Drop legs carry the couplings of a tow bar. Each leg can be slid along the bar to suit the train, then clamped. Needed: the leg's top end, 800 a year.

- Below: a square steel tube, 40 × 40 × 3 mm, on the leg's axis.
- Above: the flat underside of the bar, 60 mm wide in the direction of pull. Two slots, 9 mm wide, run across that direction, 11 mm either side of the leg's axis.
- M8 screws come down through the slots. There is no access from below, since the tube is closed.
- Worst load: 500 N in the direction of pull, 232 mm below the bar.
- The joint must not rock or turn.
- Indoors, handled daily.

The pull tips the leg with 500 × 0.232 = 116 N m, and two M8 screws have to hold that from above. The closed tube rules out nuts, so this is a tapped plate welded on the tube: 8 mm S235, one screw diameter of thread.

It is 56 mm long in the direction of pull. Tipping about its edge, the farther screw carries 116,000 × 39 / (39² + 17²) = 2.5 kN. A plate no longer than the tube, 40 mm, would make that 3.5 kN. The extra 8 mm at each end also gives the fillet weld a ledge, and the plate still stays inside the bar's 60 mm. Across the pull it is 40 mm wide, flush with the tube, and its corners have a 4.5 mm radius.

The blank is laser-cut and tumbled. Both M8 threads are cut after welding, so heat can't distort them, and are masked when the leg is zinc-plated.

The model, in build123d:

```python
"""Leg foot."""

from build123d import *

PLATE_T = 8
SLOT_Y = 11
LEG_W = 40
LEG_R = 4.5
FOOT_L = 56
DOWN = (0, 0, -1)
ON = (Align.CENTER, Align.CENTER, Align.MIN)


def holes(mouths, way, d, depth, sink=0):
    """Holes from each mouth along way, countersunk at 90 degrees to the diameter sink."""
    with Locations(*[Plane(mouth, z_dir=way) for mouth in mouths]):
        Cylinder(d / 2, depth, align=ON, mode=Mode.SUBTRACT)
        if sink:
            Cone(sink / 2, d / 2, (sink - d) / 2, align=ON, mode=Mode.SUBTRACT)


def both(size):
    return -size, size


with BuildPart() as foot:
    with BuildSketch():
        RectangleRounded(LEG_W, FOOT_L, LEG_R)
    extrude(amount=-PLATE_T)
    holes([(0, y) for y in both(SLOT_Y)], DOWN, 8, PLATE_T)

result = foot.part
```
